Between the gear case and the motor can of a wheel drive sits this bracket. It holds the rotor's front bearing and lets the leads out. z = 0 is the gear-case joint; the motor lies toward +z.

- Gear case: 76 H7 register, floor at z = -4.3, its mouth widened to 80 mm for a 1.5 mm O-ring that seals on the joint face; 3 mm dowel at (20, -38.2), 4 mm proud; four M5 screws on a 96 mm circle at 45°.
- Carrier, 62 mm, turning, ends at z = -0.7.
- Sun pinion, 9.4 mm, turning with the rotor, runs through the bracket on the axis.
- Bearing, 22 × 6, z = 4 to 10; it must slide but not creep round. O-ring 22 × 1.
- Sensor board and terminals, within 38.1 mm radius, from z = 4.
- Can: joint at z = 14, 78.9 mm spigot 5.5 long (78.98 mm with the stator in) with an O-ring 77 × 1, four M3 screws at (±25, ±35.7).
- Leads leave toward +y at z = 7.8 in a rubber grommet 31.8 mm wide, already soldered on. Its retainer sits at y = 41.7 on M1.6 screws at x = ±18.8, z = 3.7 and 11.9.

Splashed; 2 N m; 10,000 a year.

Both sides are hollow: a dish for the carrier in front, a room for board and leads behind. A pressure die casting in A380 forms both with two die halves and leaves a web 2.5 mm thick. The dish floor, at z = 0.5, clears the carrier by 1.2 mm.

Spigot, can seat and bearing bore are turned. The bore is 22.02 mm so the bearing slides, and a 23.6 mm groove holds the O-ring that stops it creeping.

The leads arrive already soldered, so the notch for them is open to the rear and flares at its mouth; the grommet slides in with the can. Its rubber fills the notch down to the can's spigot, so the can's O-ring seals on rubber where the notch cuts the seat. The notch is 31 mm wide, which squeezes the rubber by 0.4 mm a side. It is milled, as is the flat seat for the retainer.

Eight cored pockets, 5 mm wide at the mouth, keep the corner walls even. Four of them run into the can's M3 threads, which are 6 mm long. The outside is 85 mm square with 16 mm corners.

The model, in CadQuery:

```python
"""Motor bracket. Here the gear-case joint, the brief's z = 0, lies at z = 40."""

import math
import cadquery as cq

SEAM = 27.5
MOTOR_FACE = 40
BRACKET_END = 54
CAN_END = 77
SIDE = 85
EDGE = 0.5  # chamfers and lead-ins
BOLT_CIRCLE = 96  # four M5 from the rear
CASE_CLEAR = 5.5
REGISTER = 76  # the gear case's, for this bracket's spigot
SPIGOT_PLAY = 0.03
SEAT_PLAY = 0.02
DOWEL_PROUD = 4
DOWEL_SLIP = 3.2
DOWEL_AT = (20, -38.2)
DIE_STOCK = 0.5
DRAFT_IN = 3.5
BRACKET_SIDE, BRACKET_CORNER = 85, 16
BAND_SIDE, PARTING = 84.2, 43
MOTOR_SPIGOT, MOTOR_SPIGOT_EDGE, SPIGOT_BORE, DISH_FLOOR = 36, 0.3, 70, 40.5
MOTOR_ROOM, CAN_SEAT = 77.6, 48.2
MOTOR_HUB, MOTOR_LIP = 27, 18
CORNER_POCKET, CORNER_POCKET_FLOOR, BOLT_CORE = 5, 48, 4  # cored holes that keep the corners' walls even
SEAT_HEIGHT, SEAT_LENGTH = 41.7, 43
LEAD_STATION = 47.8
NOTCH_LENGTH, NOTCH_CORNER, NOTCH_DEPTH, NOTCH_FLARE = 31, 2.2, 8, 0.6  # the lead exit is open to the rear
CAN_REGISTER = 79
CORD_GROOVE_WIDTH = 1.5
EAR_AT = (25, 35.7)
CAN_THREAD = 3
CREEP_GROOVE, CREEP_GROOVES_AT = 23.6, (46.3, 77)  # the first groove is this bracket's, and its O-ring keeps the sliding outer ring from creeping round; the second is in the motor can
FRONT_BEARING = 44
FRONT_BEARING_WIDTH = 6
MOTOR_BEARING_OD = 22
RETAINER_WIDTH = 11.2
RETAINER_THREAD = 1.6
RETAINER_SCREW_AT = (18.8, 4.1)
TAP_DRILL = {1.6: 1.25, 3: 2.5, 5: 4.2, 6: 5.1, 8: 6.8}
RETAINER_TAPPED = (4, 4.7)  # depths of thread and drill


def tan(degrees):
    return math.tan(math.radians(degrees))


def polar(radius, degrees):
    return radius * math.cos(math.radians(degrees)), radius * math.sin(math.radians(degrees))


def mirrored(x, y):
    return [(x, y), (-x, y), (-x, -y), (x, -y)]


BOLTS = [polar(BOLT_CIRCLE / 2, 45 + 90 * k) for k in range(4)]
CORNER_POCKETS = mirrored(*EAR_AT) + mirrored(*reversed(EAR_AT))


def level(z, facing=1):
    """The plane across the axis at z, facing the rear (1) or the front (-1)."""
    return cq.Plane(origin=(0, 0, z), xDir=(1, 0, 0), normal=(0, 0, facing))


def turned(*points):
    """Solid turned about the axis from (diameter, z) corners; a third number rounds that corner."""
    corners = [(p[0] / 2, p[1]) for p in points]
    half = cq.Sketch().polygon(corners + corners[:1])
    for d, z, radius in (p for p in points if len(p) == 3):
        half = half.reset().vertices(cq.selectors.NearestToPointSelector((d / 2, z, 0))).fillet(radius)
    return cq.Workplane("XZ").placeSketch(half.reset()).revolve(360, (0, 0, 0), (0, 1, 0))


def drafted(side, corner, start, end, draft):
    """A rounded square, true at z = start, narrowing by the draft angle toward z = end."""
    outline = cq.Sketch().rect(side, side).vertices().fillet(corner).reset()
    return cq.Workplane(level(start, 1 if end > start else -1)).placeSketch(outline).extrude(abs(end - start), taper=draft)


def drilled(d, depth, mouth=0.3):
    """A blind hole below z = 0 with its chamfer and drill point."""
    return turned((0, 0), (d + 2 * mouth, 0), (d, -mouth), (d, -depth), (0, -depth - d / 2 * tan(20)))


def tapped(d, depth, drill_depth):
    """A blind coarse thread below z = 0, over its core hole."""
    core = TAP_DRILL[d]
    return turned((0, 0), (d, 0), (d, -depth), (core, -depth), (core, -drill_depth), (0, -drill_depth - core / 2 * tan(20)))


def motor_bracket_casting():
    face, nose, back = MOTOR_FACE - DIE_STOCK, MOTOR_SPIGOT - DIE_STOCK, BRACKET_END + DIE_STOCK
    hub_top, seat_floor, taper = FRONT_BEARING + FRONT_BEARING_WIDTH + DIE_STOCK, FRONT_BEARING + DIE_STOCK, 2 * tan(DRAFT_IN)
    seat, lip = MOTOR_BEARING_OD - 1.5 * DIE_STOCK, MOTOR_LIP - 1.5 * DIE_STOCK
    casting = (
        drafted(BRACKET_SIDE, BRACKET_CORNER, PARTING, back, 1.5)
        .union(drafted(BAND_SIDE, BRACKET_CORNER - (BRACKET_SIDE - BAND_SIDE) / 2, PARTING, face, 3))
        # the spigot, rooted in the band
        .union(turned(
            (0, PARTING), (REGISTER + 3 * DIE_STOCK, PARTING), (REGISTER + 3 * DIE_STOCK, face),
            (REGISTER + 2 * DIE_STOCK, nose), (0, nose)))
        # dish that clears the carrier
        .cut(turned((0, nose), (SPIGOT_BORE + 0.8, nose), (SPIGOT_BORE, DISH_FLOOR, 1.5), (0, DISH_FLOOR)))
        # room for the leads and the board, round the bearing hub
        .cut(turned(
            (0, back), (MOTOR_ROOM + (back - CAN_SEAT) * taper, back), (MOTOR_ROOM - (CAN_SEAT - PARTING) * taper, PARTING, 1.5),
            (MOTOR_HUB + (hub_top - PARTING) * taper, PARTING, 1.5), (MOTOR_HUB, hub_top), (seat, hub_top),
            (seat - FRONT_BEARING_WIDTH * taper, seat_floor, 0.8), (lip, seat_floor), (lip - 0.7, DISH_FLOOR), (0, DISH_FLOOR)))
    )
    for x, y in BOLTS:
        casting = casting.cut(bolt_core().translate((x, y, 0)))
    for x, y in CORNER_POCKETS:
        casting = casting.cut(corner_core().translate((x, y, 0)))
    return casting


def bolt_core():
    """Two tapered pins that meet on the parting"""
    face, back = MOTOR_FACE - DIE_STOCK, BRACKET_END + DIE_STOCK
    return turned((0, face), (BOLT_CORE + 0.7, face), (BOLT_CORE, PARTING), (BOLT_CORE + 1.1, back), (0, back))


def corner_core():
    face = MOTOR_FACE - DIE_STOCK
    return turned((0, face), (CORNER_POCKET, face), (CORNER_POCKET - 1, CORNER_POCKET_FLOOR, 0.8), (0, CORNER_POCKET_FLOOR))


def notch_corners():
    """The lead exit's notch as it lies in the retainer's seat, with the leads on y = 0 and its flared mouth toward -y"""
    x, front, mouth = NOTCH_LENGTH / 2, NOTCH_CORNER, LEAD_STATION - BRACKET_END
    side = [(x + NOTCH_FLARE, mouth), (x, mouth + 1.5 * NOTCH_FLARE), (x, front)]
    return side + [(-x, y) for x, y in reversed(side)]


spigot, bore, hub_end = REGISTER - SPIGOT_PLAY, MOTOR_BEARING_OD + SEAT_PLAY, FRONT_BEARING + FRONT_BEARING_WIDTH
seat = cq.Plane(origin=(0, SEAT_HEIGHT, LEAD_STATION), xDir=(1, 0, 0), normal=(0, 1, 0))
bracket = motor_bracket_casting()
# spigot and joint face
bracket = bracket.cut(turned(
    (0, MOTOR_SPIGOT), (spigot - 2 * MOTOR_SPIGOT_EDGE, MOTOR_SPIGOT), (spigot, MOTOR_SPIGOT + MOTOR_SPIGOT_EDGE),
    (spigot, MOTOR_FACE), (2 * SIDE, MOTOR_FACE), (2 * SIDE, SEAM), (0, SEAM)))
# bearing seat with its O-ring groove, can seat and rear face
bracket = bracket.cut(turned(
    (0, MOTOR_SPIGOT), (MOTOR_LIP, MOTOR_SPIGOT), (MOTOR_LIP, FRONT_BEARING), (bore, FRONT_BEARING), (bore, hub_end - 2 * EDGE),
    (bore + 2 * EDGE, hub_end), (MOTOR_HUB + 2, hub_end), (MOTOR_HUB + 2, CAN_SEAT), (CAN_REGISTER, CAN_SEAT), (CAN_REGISTER, BRACKET_END - EDGE),
    (CAN_REGISTER + EDGE, BRACKET_END), (2 * SIDE, BRACKET_END), (2 * SIDE, CAN_END), (0, CAN_END)))
bracket = bracket.cut(cq.Workplane(level(CREEP_GROOVES_AT[0])).circle(CREEP_GROOVE / 2).extrude(CORD_GROOVE_WIDTH))
# the can's threads run through from four of the pockets
for points, d in ((BOLTS, CASE_CLEAR), (mirrored(*EAR_AT), CAN_THREAD)):
    bracket = bracket.cut(cq.Workplane(level(MOTOR_FACE)).pushPoints(points).circle(d / 2).extrude(BRACKET_END - MOTOR_FACE))
bracket = bracket.cut(
    drilled(DOWEL_SLIP, DOWEL_PROUD + 0.5).rotate((0, 0, 0), (1, 0, 0), 180).translate((*DOWEL_AT, MOTOR_FACE)))
# lead exit: seat, notch and the retainer's threads
bracket = bracket.cut(cq.Workplane(seat).rect(SEAT_LENGTH, 2 * RETAINER_WIDTH).extrude(2))
corners = notch_corners()
notch = cq.Sketch().polygon(corners + corners[:1]).vertices(">Y").fillet(NOTCH_CORNER).reset()
bracket = bracket.cut(cq.Workplane(seat).placeSketch(notch).extrude(-NOTCH_DEPTH))
thread = tapped(RETAINER_THREAD, *RETAINER_TAPPED).val()
for x, y in mirrored(*RETAINER_SCREW_AT):
    bracket = bracket.cut(cq.Workplane(obj=thread.moved(seat.location * cq.Location((x, y, 0)))))

result = bracket
```
